One sleeve has two jobs: a grinding head swings on its outside, and a pinion shaft runs inside it. Zero is the top face of the fork that holds it.

The upper leg is 12 mm thick with a 14 mm bore. The head, 23.8 mm thick with a 14 mm bore, fills the 24 mm gap below. The lower leg runs from 36 to 50 mm down and has a 13 mm bore. The sleeve goes in from above and must not turn or creep. Pressing it in squeezes the fork shut for a moment; the head must have its 0.2 mm of end play back afterwards.

The shaft is 9.94 mm and runs at 1,460 rpm, with about 250 N on the sleeve's lower end. It hangs from a circlip, whose 16 mm shim rests on the sleeve's top face, 2 mm above zero. Drive belts run just below, so grease is not allowed, and nobody will oil it. 100 a year.

No grease and no oiling point lead to oil-soaked sintered bronze, whose pores feed both the shaft and the head. At the lower end the pressure is 250 / (10 × 14) = 1.8 MPa and the speed 0.76 m/s. The product, 1.4 MPa m/s, is under the 1.8 usual for this bronze.

The outside has three sizes. The top 11 mm is 14.04 mm, a press fit in the upper leg. The middle is 13.96 mm, so the head swings freely. The lower end is 12.98 mm, a slip fit: after pressing, the lower leg slides back along it and the fork opens again. The step lies 1 mm above the lower leg, so it never bears on it.

A 17 mm flange, 2 mm thick, stops the sleeve at its depth and carries the shaft's shim. The bore is 10 mm with chamfered mouths.

Outside and bore are turned in one chucking, so they run true to each other. Keen tools keep the pores open.

The model, in CadQuery:

```python
"""Pivot sleeve."""

import cadquery as cq

EDGE = 0.3  # chamfer of turned edges
RUN = 0.04  # play of the head on the sleeve, taken off the sleeve's outside; the lower end has half of it
PRESS = 0.04
ARM_H = 77
FORK_Z = (41, 65)
FORK_BOSS_Z = 27
SLEEVE_D, SLEEVE_FLANGE_D, SLEEVE_FLANGE_T = 14, 17, 2
SLEEVE_END_D = 13  # a slip fit in the lower leg, so that the fork springs open again after pressing and the head keeps its end play
COUNTER_D = 10

bottom = FORK_BOSS_Z - ARM_H
end_top = FORK_Z[0] + 1 - ARM_H
run_top = FORK_Z[1] + 1 - ARM_H

end_r = (SLEEVE_END_D - RUN / 2) / 2
run_r = (SLEEVE_D - RUN) / 2
press_r = (SLEEVE_D + PRESS) / 2
flange_r = SLEEVE_FLANGE_D / 2
bore_r = COUNTER_D / 2

# The half section, to revolve
sleeve = (
    cq.Workplane("XZ")
    .polyline([
        # outside, from the lower end up to the flange
        (end_r - EDGE, bottom),
        (end_r, bottom + EDGE),
        (end_r, end_top),
        (run_r, end_top),
        (run_r, run_top),
        (press_r, run_top + EDGE),
        (press_r, 0),
        (flange_r - EDGE, 0),
        (flange_r, EDGE),
        (flange_r, SLEEVE_FLANGE_T - EDGE),
        (flange_r - EDGE, SLEEVE_FLANGE_T),
        # bore with both mouths chamfered
        (bore_r + EDGE, SLEEVE_FLANGE_T),
        (bore_r, SLEEVE_FLANGE_T - EDGE),
        (bore_r, bottom + EDGE),
        (bore_r + EDGE, bottom),
    ])
    .close()
    .revolve(360, (0, 0, 0), (0, 1, 0))
)

result = sleeve
```
